- Drives the rod of a double-acting air cylinder and carries the magnet that trips its reed switches.
- Heights are from the cylinder's flat closed end.
- Bore: 80 mm, honed. An air hole enters the wall at 4.5 mm and must feed the whole underside at rest.
- Travel: 40 mm, from the closed end up to a 43.5 mm round stop at 65 mm.
- Rod: 24.9 mm, with a flat shoulder at 23 mm when at rest and an M12 × 1.25 stud reaching 22 mm below it.
- Magnet: two half rings, 79 × 69 × 5 mm, centred at 21 mm at rest.
- Pressure: 0.6 MPa either side, 1.0 MPa in a fault.
- 10 to 60 °C; 400 a year.

Stops 65 mm apart and 40 mm of travel leave exactly 25 mm of piston. I split that into a 20 mm body and a 5 mm pad, 40 mm across. The pad lands on the closed end and keeps a room open round it, so air reaches the underside at once.

It is turned from 6061-T6, which is light and does not short out the magnet's field. The body is 79.5 mm, clear of the bore; a wear band in a 77 mm groove does the guiding. The seal groove is 74 mm across, which squeezes a 3.5 mm cord by 14%. The magnet groove lies above both.

The rod's shoulder sinks 2 mm into a 25 mm recess that centres it. Thrust crosses there at 5,027 / 374 mm² = 13 MPa in the fault. The thread runs right through, so it needs a sealing, locking compound. Two 5 mm holes in the pad take a pin spanner for tightening.

The part in OpenSCAD (millimetres):

```openscad
// Piston. z = 0 is the underside of the 20 mm body, 5 mm above the cylinder's closed end at rest.

$fn = 180;

BORE = 80;
PISTON_D = BORE - 0.5;
PISTON_T = 20;
PAD_D = 40;
PAD_H = 5;
ROD_SINK = 2;
SPANNER_X = 15;  // two holes for a pin spanner
SPANNER_D = 5;
SPANNER_L = 6;
MAGNET_D = 69;
MAGNET_W = 5.2;
MAGNET_Z = 16;
SEAL_D = 74;
SEAL_W = 4.7;
SEAL_Z = 9.5;
BAND_D = 77;
BAND_W = 4.2;
BAND_Z = 3.6;
ROD_SIZE = 25;
PISTON_THREAD = 12;
eps = 0.01;

module ring(bore, d, z, height) {
    rotate_extrude()
        translate([bore / 2, z])
            square([(d - bore) / 2, height]);
}

module groove(bore, d, middle, width) {
    ring(bore, d + 1, middle - width / 2, width);
}

difference() {
    union() {
        cylinder(d = PISTON_D, h = PISTON_T);
        translate([0, 0, -PAD_H])
            cylinder(d = PAD_D, h = PAD_H + eps);
    }

    groove(MAGNET_D, PISTON_D, MAGNET_Z, MAGNET_W);
    groove(SEAL_D, PISTON_D, SEAL_Z, SEAL_W);
    groove(BAND_D, PISTON_D, BAND_Z, BAND_W);

    translate([0, 0, -PAD_H - eps])
        cylinder(d = PISTON_THREAD, h = PAD_H + PISTON_T + 2 * eps);
    translate([0, 0, PISTON_T - ROD_SINK])
        cylinder(d = ROD_SIZE, h = ROD_SINK + eps);

    for (x = [-SPANNER_X, SPANNER_X])
        translate([x, 0, -PAD_H - eps])
            cylinder(d = SPANNER_D, h = SPANNER_L + eps);
}
```
